**Pin between a crank and a tension spring**

The closing spring of a circuit breaker hooks onto a bronze sheave. This pin carries the sheave on a crank and turns inside it, once per operation. One per breaker, 300 a year.

With the crank's rear face as datum:

- Crank: C45, 16 mm thick, with a Ø12 hole right through. The pin can only be fitted from behind, and a fixed plate lies 5.5 mm in front of the crank.
- Sheave: bore Ø16, outside Ø24. It reaches from 0.2 to 34.5 mm behind the datum and must not slide off.
- Spring: its hook pulls 27.5 mm behind the datum, with up to 2070 N.
- The tank's wall is 55.5 mm behind the datum.
- Grease at assembly, indoor air, no later access to the pin.

The spring pulls well outside the crank, so bending decides the steel. At the crank's face the moment is 2070 N × 27.5 mm = 57 N m. The Ø12 end has a section modulus of 171 mm³, which makes 332 MPa. That is about where plain C45 starts to yield, so I turn the pin from 42CrMo4, quenched and tempered to yield at 750 MPa or more, and blacken it.

The front end is Ø12.04 and pressed into the Ø12 hole over the crank's full 16 mm. It ends flush, clear of the plate. The step up to the running part stops it at the right depth.

The running part is Ø15.95 and 34.7 mm long. It gives the sheave 0.05 mm of play on the diameter and 0.4 mm along the axis. The mean pressure on the bronze is 2070 / (16 × 34.3) = 3.8 MPa, low enough for one greasing.

A Ø20 head, 3 mm thick, keeps the sheave on. It is turned in one piece with the pin, so no clip can come loose where nobody can reach it.

The part in OpenSCAD (millimetres):

```openscad
// Crank pin. z runs rearward; the crank's rear face, the datum, lies at z = WIND_Y.

$fn = 96;

WIND_T = 16;
WIND_Y = 184.5;
CLOSING_SPRING_Y = 212;
SHEAVE_BORE = 16;
SHEAVE_END = CLOSING_SPRING_Y + 7;

head = SHEAVE_END + 0.2;
wind_r = 12.04 / 2;
sheave_r = (SHEAVE_BORE - 0.05) / 2;
head_r = 20 / 2;
head_t = 3;
rim = 0.8;

module pin() {
    rotate_extrude()
        polygon([
            [0, WIND_Y - WIND_T],
            [wind_r - rim, WIND_Y - WIND_T],
            [wind_r, WIND_Y - WIND_T + rim],
            [wind_r, WIND_Y],
            [sheave_r, WIND_Y],
            [sheave_r, head],
            [head_r, head],
            [head_r, head + head_t - rim],
            [head_r - rim, head + head_t],
            [0, head + head_t]
        ]);
}

pin();
```
